A pool cleaner's dry housing needs a cover that also carries two pumps, under 3 m of water. Datum: the middle of the opening's rear edge, on the joint face; x forward, y left, z up. The opening is 101 x 214 mm with 8 mm corners, and a gasket lies round it in a groove in the housing, 1.5 to 5 mm out; 3.5 mm screws stand at x -9 and 110, y ±34 and ±96, at x 20 and 50, y ±116, and at (96, ±115). Pump shafts pass at (34, ±62), with 5 x 14 x 5 seals; each motor hangs below on two screws 26 mm before and behind its shaft, and its 16 mm collar reaches 1.5 mm into the cover. Volutes stand at z 15 on four screws each, 42 to 56 mm from the shaft: at (-2.7, ±83.2), (6.8, ±23.1), (71, ±25) and (86.9, ±81.3). A circuit board hangs at (51, 0), top at z -23.4, holes 84 x 66 mm apart. M12 fittings pass at (12, 0), (90, 0) and (89, -51). Before the pumps' shafts, at x 60, a baffle must rise to z 37 round the volutes; at y ±100 it turns back and runs along both sides to the cover's rear corners. Each cleaner has one, 30,000 a year.

Water presses the cover onto its gasket, so stiffness matters more than the screws. A bare 3 mm plate, taken as a strip over 107 mm, would sag about 10 mm under 29 kPa. Eight cross ribs, 2.2 mm thick and 7.5 mm high, bring that to roughly 1.2 mm. They stand on the wet side, which leaves the inside free for motors and board. A rim over the gasket ties their ends.

All else is moulded on, in flame-retardant PC-ABS, so no bracket has to be sealed. Bosses for motors and volutes stand on top, with pilots that end blind and don't leak. The seals sit in 13.94 mm seats whose mouths flare, so that they press in straight. Long bosses below hold the board clear of the plate.

A lip 3 mm deep drops into the opening and centres the cover. The fittings have plain 12.2 mm holes in flat wall. The baffle is part of the moulding and stops 0.2 mm under the given height.

CAD program (CadQuery, mm):

```python
"""Housing cover. The brief's datum lies at (26, 0, 143)."""

import math
import cadquery as cq

DRAFT = 0.6
TAPER = 1
SHUT_OFF = 3  # the lean of a free edge along which a mould's halves shut on each other
SIDES = (1, -1)  # left, right
FAR = 300


def polar(centre, radius, angle):
    return centre[0] + radius * math.cos(math.radians(angle)), centre[1] + radius * math.sin(math.radians(angle))


FENCE = [(12, 112.5), (86, 100)]
FENCE_T = 1.6
HOUSING_X = (26, 127)
HOUSING_Y = 107
HOUSING_Z = (25, 143)
HOUSING_WALL = 3
HOUSING_FLANGE = 13
FLANGE_SCREW_OUT = 9
LID_TOP = HOUSING_Z[1] + HOUSING_WALL
FLANGE_SCREWS = [(x, side * y) for side in SIDES for x, y in [(HOUSING_X[0] - FLANGE_SCREW_OUT, 34), (HOUSING_X[0] - FLANGE_SCREW_OUT, 96), (HOUSING_X[1] + FLANGE_SCREW_OUT, 34), (HOUSING_X[1] + FLANGE_SCREW_OUT, 96),
                                                              (46, HOUSING_Y + FLANGE_SCREW_OUT), (76, HOUSING_Y + FLANGE_SCREW_OUT), (122, HOUSING_Y + FLANGE_SCREW_OUT - 1)]]
COVER_RIBS = (16, 40, 62, 84)
RIB_H = 8
BOARD_T = 1.6
MAIN_BOARD_AT = (77, 0, 118)
MAIN_BOARD_HOLES = (42, 33)
BULKHEADS = [(38, 0), (116, 0)]
VALVE_AT = (115, -51)
PORT_D = 12
PUMP_AT = (60, 62)
PUMP_Z = 180
PUMP_PCD = 52
PUMP_SEAL_D = 14
SCROLL_R, TONGUE_ANGLE, DUCT_HEADING, DUCT_OFFSET, DUCT_HALF, DUCT_L = (33.5, 52), 100, 135, 28.5, 16.5, 140
MOUTH = [(FAR, 33), (30, 33), (17, 25), (1, 0)]  # below the parting, the ducts' rear walls turn out along the outlet's edge
MOUTH_FRONT = 38  # and so do their front walls
VOLUTE_WALL, VOLUTE_HALF, MOUTH_HALF, FLARE, VOLUTE_LUGS, VOLUTE_SEAT = 2, 15, 31, (38, 98), (150, 235, 315, 380), 158
SMALL = 2.9
MIDDLE = 3.5


def lean(depth, draft=DRAFT):
    return abs(depth) * math.tan(math.radians(draft))


def band(line, width):
    """The outline of a wall along an open line."""
    points = [cq.Vector(*point) for point in line]
    ways = [(b - a).normalized() for a, b in zip(points, points[1:])]
    mitres = [(a + b) * (1 / (1 + a.dot(b))) for a, b in zip(ways[:1] + ways, ways + ways[-1:])]
    left, right = ([(p.x - side * m.y * width / 2, p.y + side * m.x * width / 2) for p, m in zip(points, mitres)] for side in SIDES)
    return left + right[::-1]


def both(half):
    """An outline from its left half; corners on the middle line stand once."""
    return half + [(u, -v, *rest) for u, v, *rest in half[::-1] if v]


def rect(u, v, radius=0):
    return [(u[0], v[0], radius), (u[1], v[0], radius), (u[1], v[1], radius), (u[0], v[1], radius)]


def outline(corners, grow=0):
    """A closed wire through rounded corners, moved out by grow."""
    points = [cq.Vector(c[0], c[1]) for c in corners]
    hand = math.copysign(1, sum(a.cross(b).z for a, b in zip(points, points[1:] + points[:1])))
    marks = []
    for k, point in enumerate(points):
        into, out = (point - points[k - 1]).normalized(), (points[(k + 1) % len(points)] - point).normalized()
        turn = math.atan2(into.cross(out).z, into.dot(out))
        mitre = cq.Vector(into.y + out.y, -into.x - out.x).normalized()
        corner = point + mitre * (hand * grow / math.cos(turn / 2))
        radius = 0
        if len(corners[k]) > 2 and corners[k][2]:
            radius = max(corners[k][2] + grow * math.copysign(1, turn * hand), 0.2)
        reach, sag = radius * abs(math.tan(turn / 2)), radius * (1 / math.cos(turn / 2) - 1)
        marks.append((corner - into * reach, corner - mitre * math.copysign(sag, turn), corner + out * reach))
    edges = []
    for (start, middle, end), following in zip(marks, marks[1:] + marks[:1]):
        if (end - start).Length > 1e-6:
            edges.append(cq.Edge.makeThreePointArc(start, middle, end))
        if (following[0] - end).Length > 1e-6:
            edges.append(cq.Edge.makeLine(end, following[0]))
    return cq.Wire.assembleEdges(edges)


def stack(corners, levels):
    """A solid through an outline at several (height, growth)."""
    wires = [outline(corners, grow).moved(cq.Location(cq.Vector(0, 0, height))) for height, grow in levels]
    return cq.Workplane(obj=cq.Solid.makeLoft(wires, True))


def prism(corners, start, end, draft=DRAFT, grow=0):
    """An outline drawn from one height to another; it narrows by the draft on its way."""
    return stack(corners, [(start, grow), (end, grow - lean(end - start, draft))])


def through(corners, reach, plane, grow=0):
    """An outline drawn straight to both sides of a plane."""
    wire = outline(corners, grow).moved(cq.Location(plane) * cq.Location(cq.Vector(0, 0, -reach)))
    return cq.Workplane(obj=cq.Solid.extrudeLinear(wire, [], plane.zDir * (2 * reach)))


def placed(solid, places):
    return cq.Workplane("XY").pushPoints(places).eachpoint(lambda loc: solid.moved(loc))


def cones(d, start, end, places, draft=TAPER):
    """Bosses or holes of diameter d at start; they narrow by the draft toward end."""
    length = abs(end - start)
    way = cq.Vector(0, 0, math.copysign(1, end - start))
    return placed(cq.Solid.makeCone(d / 2, d / 2 - lean(length, draft), length, cq.Vector(0, 0, start), way), places)


def paired(places):
    return [(x, side * y) for side in SIDES for x, y in places]


def bosses(screw, top, foot, places):
    """The bosses for thread-forming screws that enter at top."""
    return cones(2.1 * screw, top, foot, places, -TAPER)


def pilots(screw, top, foot, places):
    """A long core pin tapers."""
    return cones(round(0.83 * screw, 1), top, foot, places)


HOUSING = rect(HOUSING_X, (-HOUSING_Y, HOUSING_Y), 8)


def scroll_r(angle):
    return SCROLL_R[0] + (SCROLL_R[1] - SCROLL_R[0]) * (angle - TONGUE_ANGLE) / (DUCT_HEADING + 270 - TONGUE_ANGLE)


LUG_PLACES = [polar(PUMP_AT, scroll_r(angle) + 5.8, angle) for angle in VOLUTE_LUGS]
PUMP_SCREWS = [(PUMP_AT[0] + way * PUMP_PCD / 2, PUMP_AT[1]) for way in SIDES]
PUMP_SEAL_Z = LID_TOP + 0.5
BOARD_SCREWS = [(MAIN_BOARD_AT[0] + u * MAIN_BOARD_HOLES[0], v * MAIN_BOARD_HOLES[1]) for u in SIDES for v in SIDES]
DUCT = cq.Plane(origin=(*PUMP_AT, PUMP_Z), xDir=(*polar((0, 0), 1, DUCT_HEADING), 0), normal=(*polar((0, 0), 1, DUCT_HEADING - 90), 0))  # x along the duct, y up or down


def volute_room(grow):
    """The left volute's passage below its parting."""
    steps, last = 10, DUCT_HEADING + 270
    step = (last - TONGUE_ANGLE) / steps
    angles = [TONGUE_ANGLE + (k + 0.5) * step for k in range(steps)]
    scroll = [(*polar(PUMP_AT, scroll_r(a) / math.cos(math.radians(step / 2)), a), (0.08 if a == angles[0] else 0.8) * scroll_r(a)) for a in angles]
    front, rear = (polar(PUMP_AT, DUCT_OFFSET + side * DUCT_HALF, DUCT_HEADING - 90) for side in SIDES)
    bend = polar(front, (MOUTH_FRONT - front[0]) / math.cos(math.radians(DUCT_HEADING)), DUCT_HEADING)
    end = polar(rear, DUCT_L, DUCT_HEADING)
    mouth = [(*bend, 8), (bend[0], end[1]), end]
    plan = [(*polar(PUMP_AT, SCROLL_R[0], TONGUE_ANGLE), 1 + 1.1 * grow), *scroll, *mouth]
    heights = [(-80, VOLUTE_HALF), (FLARE[0], VOLUTE_HALF, 30), (FLARE[1], MOUTH_HALF, 30), (150, MOUTH_HALF)]
    outlet = through(both(MOUTH), FAR, cq.Plane.named("XZ", (0, 0, PUMP_Z)), grow)
    return prism(plan, PUMP_Z, PUMP_Z - 40, TAPER, grow).intersect(through(both(heights), 80, DUCT, grow)).intersect(outlet)


def wall_end(gap):
    """The room to which the fence's ends are cut, just inside the flange's edge. Its sides lean out below the pumps' middle."""
    tip = HOUSING_FLANGE + 0.4 - gap - lean(PUMP_Z - LID_TOP, SHUT_OFF)
    return stack(HOUSING, [(z, tip + lean(z - PUMP_Z, SHUT_OFF)) for z in (100, PUMP_Z)])


def fence(root, gap):
    """The lower half of the wall that the volutes pass through."""
    wall = prism(band(both(FENCE), FENCE_T), PUMP_Z - gap, root, -DRAFT)
    room = volute_room(VOLUTE_WALL + gap).val()
    return wall.intersect(wall_end(0.5)).cut(cq.Workplane(obj=room)).cut(cq.Workplane(obj=room.mirror("XZ")))


base, board_top = HOUSING_Z[1], MAIN_BOARD_AT[2] + BOARD_T

# locating lip
lip = prism(HOUSING, base + 1, base - 3, 3, -0.25).cut(through(HOUSING, 4, cq.Plane.named("XY", (0, 0, base)), -2.2))

# rim over the gasket
rim = prism(HOUSING, LID_TOP - 1, LID_TOP + 5, grow=4.4).cut(prism(HOUSING, LID_TOP - 1, LID_TOP + 6, -DRAFT, 2.2))

ribs = (
    cq.Workplane("XY", origin=(sum(HOUSING_X) / 2, 0, LID_TOP - 1))
    .pushPoints([(0, side * y) for y in COVER_RIBS for side in SIDES])
    .rect(HOUSING_X[1] - HOUSING_X[0] + 6.8, 2.2)
    .extrude(RIB_H + 0.5, taper=DRAFT)
)

seal_r = (PUMP_SEAL_D - 0.06) / 2
seat = (
    cq.Workplane("XZ")
    .polyline([
        (0, base - 1), (8.1, base - 1), (8.1, base + 1.6), (4, base + 1.6), (4, PUMP_SEAL_Z), (seal_r, PUMP_SEAL_Z),
        (seal_r, PUMP_SEAL_Z + 4.4), (seal_r + lean(4.6, 4), PUMP_SEAL_Z + 9), (0, PUMP_SEAL_Z + 9),
    ])
    .close()
    .revolve(360, (0, 0, 0), (0, 1, 0))
)

cover = (
    prism(HOUSING, base, LID_TOP, grow=HOUSING_FLANGE)
    .union(lip)
    .union(rim)
    .union(ribs)
    .union(fence(LID_TOP - 1, 0.2))
    .union(cones(PUMP_SEAL_D + 5.5, LID_TOP - 1, PUMP_SEAL_Z + 8, paired([PUMP_AT])))
    .union(bosses(MIDDLE, base + 13, LID_TOP - 1, paired(PUMP_SCREWS)))
    .union(bosses(MIDDLE, VOLUTE_SEAT, LID_TOP - 1, paired(LUG_PLACES)))
    .union(bosses(SMALL, board_top, base + 1, BOARD_SCREWS))
)

cover = (
    cover.cut(placed(seat.val(), paired([PUMP_AT])))
    .cut(pilots(MIDDLE, base, base + 11, paired(PUMP_SCREWS)))
    .cut(pilots(MIDDLE, VOLUTE_SEAT, LID_TOP, paired(LUG_PLACES)))
    .cut(pilots(SMALL, board_top, base - 1, BOARD_SCREWS))
    .cut(cq.Workplane("XY", origin=(0, 0, base)).pushPoints(FLANGE_SCREWS).circle((MIDDLE + 0.5) / 2).extrude(HOUSING_WALL))
    .cut(cq.Workplane("XY", origin=(0, 0, base)).pushPoints([*BULKHEADS, VALVE_AT]).circle((PORT_D + 0.2) / 2).extrude(HOUSING_WALL))
)

result = cover
```
